- The third wheel of a servo's reduction; it passes 0.54 N m at stall to the last pinion.
- Datum: the wheel's lower face, on its axis.
- Driven by 10 teeth, module 0.4, 20°, shift +0.4, centres 9.0 mm, covering the full height.
- Turns with an 11-tooth, module 0.5 pinion, shift +0.4, entering from below. Its end is turned to 5.8 mm across over 2.55 mm.
- Output shaft: a 6.8 mm collar, 11.0 mm from the axis. The output gear's top is 0.25 mm below the datum.
- A fixed bush hangs 2.65 mm above the datum.
- 354 rpm, both ways, greased, with shocks from the load.
- 10,000 pieces a year.

At 9.0 mm centres, a 10-tooth pinion of module 0.4 pairs with 35 teeth. A −0.4 shift matches the pinion and keeps the tip radius to 7.24 mm, so the wheel passes the output's collar by 0.36 mm.

The tooth force is 0.54 N m / 7 mm, close to 80 N. On a 2.4 mm face that is about 225 MPa at the root but some 1,500 MPa on the flanks. The flanks decide: 16MnCr5, turned, broached, hobbed and case-hardened. A thickness of 2.4 mm leaves 0.25 mm under the bush.

The pinion enters a broached hole that follows its 11 teeth. The hole's round floors measure 5.77 mm, 0.03 mm less than the stubs, so they centre the pinion. A cone at the lower face leads the pinion in, and shortens the hole's flanks to about 1.9 mm on average. They carry the torque at about 22 MPa if all teeth bear.

The part in FreeCAD (millimetres):

```python
"""Wheel C, drawn upside down: z = 0 is its upper face, and the brief's datum, the lower face, is at z = 2.4."""

import math
import FreeCAD as App
import Part
from FreeCAD import Vector

LEAD_IN = 0.3
WHEEL_C = (0.4, 35, -0.4, 0.03)
PINION_C = (0.5, 11, 0.4, 0.01)
PRESSURE_ANGLE = 20
WHEEL_C_T = 2.4
STUB_C_D = 5.8
STUB_PRESS = 0.03


def tip_d(gear):
    module, teeth, shift, _ = gear
    return module * (teeth + 2 + 2 * shift)


def root_d(gear):
    module, teeth, shift, _ = gear
    return module * (teeth - 2.5 + 2 * shift)


def flank(gear, top_d):
    """One involute flank from the root up to top_d, as (radius, half the tooth's angle)."""
    module, teeth, shift, thinned = gear
    alpha = math.radians(PRESSURE_ANGLE)
    base_r, root_r = module * teeth / 2 * math.cos(alpha), root_d(gear) / 2
    at_pitch = (math.pi / 2 + 2 * shift * math.tan(alpha) - thinned / module) / teeth
    points = []
    for share in (0, 0.25, 0.6, 1):
        r = root_r + share * (top_d / 2 - root_r)
        roll = math.acos(min(base_r / r, 1))
        points.append((r, at_pitch + math.tan(alpha) - alpha - math.tan(roll) + roll))
    return points


def polar(r, a):
    return Vector(r * math.cos(a), r * math.sin(a), 0)


def spline(points):
    curve = Part.BSplineCurve()
    curve.interpolate(points)
    return curve.toShape()


def toothed(gear):
    """The outline of a spur gear, with a tooth on +x."""
    side, step = flank(gear, tip_d(gear)), 2 * math.pi / gear[1]
    edges = []
    for a in (k * step for k in range(gear[1])):
        rising = [polar(r, a - half) for r, half in side]
        falling = [polar(r, a + half) for r, half in reversed(side)]
        edges += [
            spline(rising),
            Part.Arc(rising[-1], polar(side[-1][0], a), falling[0]).toShape(),
            spline(falling),
            Part.Arc(falling[-1], polar(side[0][0], a + step / 2), polar(side[0][0], a + step - side[0][1])).toShape(),
        ]
    return Part.Face(Part.Wire(edges))


def stub_hole(gear, stub_d, depth):
    """The broached hole that takes a pinion's stub teeth; its round floors centre them with a press."""
    side, step = flank(gear, stub_d), 2 * math.pi / gear[1]
    half = [(side[0][0] + 0.12, side[1][1]), side[2], side[3]]
    tooth = [(r, -a) for r, a in half] + [(stub_d / 2, 0)] + half[::-1]
    points = [polar(r, k * step + a) for k in range(gear[1]) for r, a in tooth]
    hole = Part.Face(Part.makePolygon(points + points[:1])).extrude(Vector(0, 0, depth))
    floors = Part.makeCylinder((stub_d - STUB_PRESS) / 2, depth)
    # The cylinder's seam goes between two teeth, so that each floor is one face
    floors.rotate(Vector(0, 0, 0), Vector(0, 0, 1), 180 / gear[1])
    return hole.common(floors)


def make_wheel_c():
    wheel = toothed(WHEEL_C).extrude(Vector(0, 0, WHEEL_C_T))
    wheel = wheel.cut(stub_hole(PINION_C, STUB_C_D, WHEEL_C_T))
    lead_in_r = STUB_C_D / 2 + LEAD_IN
    return wheel.cut(Part.makeCone(0, lead_in_r, lead_in_r, Vector(0, 0, WHEEL_C_T - lead_in_r)))


result = make_wheel_c()
Part.show(result)
```
